- A removable counterweight for a camera boom. Crews add or take off discs to suit the camera.
- One disc must balance 2 kg of camera. The camera's load acts 2,550 mm ahead of the pivot, and the weights hang 1,000 mm behind it.
- It slides by hand onto a round 30 mm steel bar.
- Each side of the bar has 142 mm free. That must hold up to three of these discs, a 20 mm collar and a 19 mm handle hub.
- Larger discs, 275 mm in diameter, sit next to it on the bar.
- It is handled daily and sometimes put down hard on studio floors.
- Each crane has four on the bar and two spare, so 240 a year.

The lever ratio sets the mass: 2 × 2,550 / 1,000 = 5.1 kg. The bar leaves (142 − 39) / 3 = 34 mm for each disc.

Cast iron is dense and cheap, and 240 a year pay for a pattern. A disc 190 mm across and 28 mm thick comes to about 5.0 kg after its dishing and rounded edge. Three fit on a side with 19 mm to spare.

Both faces are dished 1.75 mm between hub and rim, so two of these discs touch on those two rings and don't rock on a rough cast middle. The rim has 8.4 mm radii, which suit the hands and chip less when the disc is set down.

The bore is machined to 31 mm, so the disc slides on easily with 0.5 mm of play all round.

CAD program (build123d, mm):

```python
"""Medium weight."""

from build123d import *

MID_DISC = (190, 28)
DISC_BORE = 31


def outline(points, plane=Plane.XY):
    """A sketch through corners (u, v) or (u, v, radius)."""
    with BuildSketch(plane) as sketch:
        with BuildLine():
            Polyline([p[:2] for p in points], close=True)
        make_face()
        for u, v, radius in (p for p in points if len(p) == 3 and p[2]):
            fillet(sketch.vertices().sort_by_distance((u, v, 0))[0], radius)
    return sketch.sketch


def disc_corners(d, t, bore=DISC_BORE):
    """A weight's half section: hub and rim, with a dished web between them and a crowned edge."""
    r, dish = d / 2, t / 16
    top = [(r, t / 2), (r - 2, t, 0.3 * t), (r - 0.2 * r, t, 4), (r - 0.2 * r - 2 * dish, t - dish, 4), (32 + 2 * dish, t - dish, 4), (32, t, 4), (bore / 2, t)]
    return [*top, *((p[0], t - p[1], *p[2:]) for p in top[:0:-1])]


def weight_disc(d, t):
    with BuildPart() as disc:
        revolve(outline(disc_corners(d, t), Plane.XZ), Axis.Z)
    return disc.part


result = weight_disc(*MID_DISC)
```
